- A camera head pans on a fixed upright spindle. This part joins the turning frame to its two bearings.
- Bearings: 6805, 25 x 37 x 7 mm. Measured up from the lower one's underside, they start at 0 and 13 mm.
- The inner rings are held on the spindle; the outer rings turn with this part.
- Turning frame: a 3 mm plate whose underside is at 5 mm, with a 44 mm hole and four M3 screws from above on a 55 mm circle.
- A belt pulley's rim, 54.4 mm across, ends 3.5 mm below the lower bearing; its boss, 28.5 mm across, reaches up to that bearing's inner ring.
- Load: 50 N in any direction, 60 mm above the bearings' middle; 60°/s.
- Dry, under a dome.
- One per robot, 150 a year.

Both bearings must share one axis, so they sit in one turned piece and not in two plates. The load tips the head with 50 × 60 = 3,000 N mm; over 13 mm between the bearings' middles that is 231 N each. Sideways, the 50 N itself adds 25 N at the upper one, which makes 256 N there. That is little for this size.

I turn it from 6061 bar. Each seat is bored to 36.99 mm, a light press for a thin ring that a tighter fit would pinch. Between the seats a lip of 34 mm bore stops both outer rings, and its width of 6 mm sets their distance.

A flange 64 mm across and 5 mm thick lies under the plate and holds the four M3 threads. Above it the body is 43.8 mm across and centres the plate's 44 mm hole. That leaves 3.4 mm of wall round the bearings. The flange's underside is level with the lower bearing, so the 3.5 mm to the pulley stays free.

CAD program (CadQuery, mm):

```python
"""Pan hub."""

import cadquery as cq

THIN_SEAT_GRIP = 0.01
PAN_BEARING = (25, 37, 7, 28.8)
PAN_BEARING_AT = (29, 42)
YOKE_Z = 34
YOKE_PCD = 55


def turned(*profile):
    """Revolves corners (diameter, z) about z."""
    return cq.Workplane("XZ").polyline([(d / 2, z) for d, z in profile]).close().revolve(360, (0, 0, 0), (0, 1, 0))


outside, width, flange = PAN_BEARING[1] - THIN_SEAT_GRIP, PAN_BEARING[2], YOKE_Z - PAN_BEARING_AT[0]
top = PAN_BEARING_AT[1] - PAN_BEARING_AT[0] + width
part = turned((outside + 1, 0), (63, 0), (64, 0.5), (64, flange - 0.5), (63, flange), (43.8, flange), (43.8, top - 0.5), (42.8, top), (outside + 1, top), (outside, top - 0.5),
              (outside, top - width), (34, top - width), (34, width), (outside, width), (outside, 0.5))
part = part.cut(cq.Workplane("XY").polarArray(YOKE_PCD / 2, 45, 360, 4).circle(3 / 2).extrude(flange))

result = part
```
